A chain idler in a tracked vehicle slides up and down inside an upright rectangular tube, 60 × 30 mm outside with a 2 mm wall. The idler hangs from this part, which closes the tube's top and must come off so that the idler can be dropped in.

With the tube's centre as datum, an M10 hanging screw passes through at 18 mm toward one narrow side. A 16 mm square lug with an M6 thread stands against the opposite narrow side, its centre at 38 mm and its top level with the tube's. The tube's long side toward the chain has a slot 26 mm wide at its middle, open at the top. When the chain, which runs over the idler, goes tight, the screw pulls down with up to 8.5 kN. It works in an oily, closed case; eighty are needed a year.

The pull is downward, so it presses the cap onto the tube, and one small M6 bolt is enough to keep it in place. With the chain off, that bolt is also all that has to come out to lift the idler.

The cap is a flat plate, 76 × 30 mm, which ends flush with the tube on one side and with the lug on the other. I cut it by laser from 6 mm S355, tumble off the burrs and zinc-plate it. The holes are 11 mm for the screw and 6.6 mm for the bolt, 56 mm apart.

The screw sits between the two long walls, 26 mm apart inside, with the end wall 10 mm away. The plate has to bridge these walls beside an 11 mm hole, which makes it the hard-worked spot. I would settle whether 6 mm is enough at 8.5 kN with a proof load.

The part in FreeCAD (millimetres):

```python
"""Column cap."""

import FreeCAD as App
import Part
from FreeCAD import Vector

TUBE_WALL = 2
CLEAR = {3: 3.4, 4: 4.5, 5: 5.5, 6: 6.6, 8: 9, 10: 11, 12: 13, 16: 17}  # ISO 273 clearance holes
COLUMN = (30, 60)
LIFT_X = 18
LIFT_THREAD = 10
COLUMN_LUG = 16
COLUMN_CAP_T = 6
LUG_X = -(COLUMN[1] + COLUMN_LUG) / 2

cap = Part.makeBox(
    COLUMN[1] + COLUMN_LUG,
    COLUMN[0],
    COLUMN_CAP_T,
    Vector(-COLUMN[1] / 2 - COLUMN_LUG, -COLUMN[0] / 2, 0),
)
corners = [e for e in cap.Edges if abs(e.CenterOfMass.z - COLUMN_CAP_T / 2) < 1e-6]
cap = cap.makeFillet(2 * TUBE_WALL, corners)

for x, thread_d in ((LIFT_X, LIFT_THREAD), (LUG_X, 6)):
    cap = cap.cut(Part.makeCylinder(CLEAR[thread_d] / 2, COLUMN_CAP_T, Vector(x, 0, 0)))

result = cap
Part.show(result)
```
